Two slides in a laboratory dispenser are driven by Tr8 lead screws, and each needs a holder that ties the screw's brass nut to the moving plate, 2,000 holders a year in all. The nut has a body of 10.2 mm diameter and a flange of 22 mm with four 3.5 mm holes on a 16 mm circle; the plate's flat face lies parallel to the screw, 18 mm from its axis, and has two countersunk M3 holes, 9 mm either side of the axis in a line across it, one plate being 8 mm thick and the other 5 mm. A motor that runs against a stop loads the nut with up to 120 N along the screw, and since neither motor is placed exactly, the nut must be able to find the screw's line before it is fixed.

One holder should serve both slides and let the nut align itself. I mill it from 6061 aluminium, 28 x 31 x 8 mm, and anodise it.

The bore is 10.8 mm for the 10.2 mm body, and the flange's own holes leave an M3 screw 0.25 mm all round. The nut can therefore shift 0.25 mm until its four screws are tightened into M3 threads in the block. The block reaches 14 mm to each side of the axis and 13 mm beyond it, so the 11 mm radius of the flange is backed all round.

Two M3 threads, 7 mm deep, enter from the mounting face and suit screws through either plate. The load acts 18 mm from this face and tries to tip the block over the edge of its 8 mm thickness, 4 mm from the screws: 120 x 18 / 4 = 540 N, or 270 N a screw, which their preload covers.

The part in OpenSCAD (millimetres):

```openscad
// Nut block. Its origin is on the lead screw; it is screwed on at -y.

$fn = 96;

NUT_REACH = 18;
NUT_T = 8;
NUT_SCREWS = [-9, 9];
PITCH = 0.5;
eps = 0.01;

module outline() {
    hull() {
        translate([-14, -NUT_REACH]) square([28, NUT_REACH]);
        for (x = [-8, 8]) translate([x, 7]) circle(r = 6);
    }
}

// Blind threads, drilled three pitches deeper.
module tapped(m, depth) {
    translate([0, 0, -eps]) {
        cylinder(d = m, h = depth + eps);
        cylinder(d = m - PITCH, h = depth + 3 * PITCH + eps);
    }
}

difference() {
    linear_extrude(height = NUT_T, center = true)
        difference() {
            outline();
            circle(d = 10.8);  // the nut floats until it is screwed tight
            for (a = [0:90:270]) rotate(a) translate([8, 0]) circle(d = 3);
        }
    for (x = NUT_SCREWS)
        translate([x, -NUT_REACH, 0]) rotate([-90, 0, 0]) tapped(3, 7);
}
```
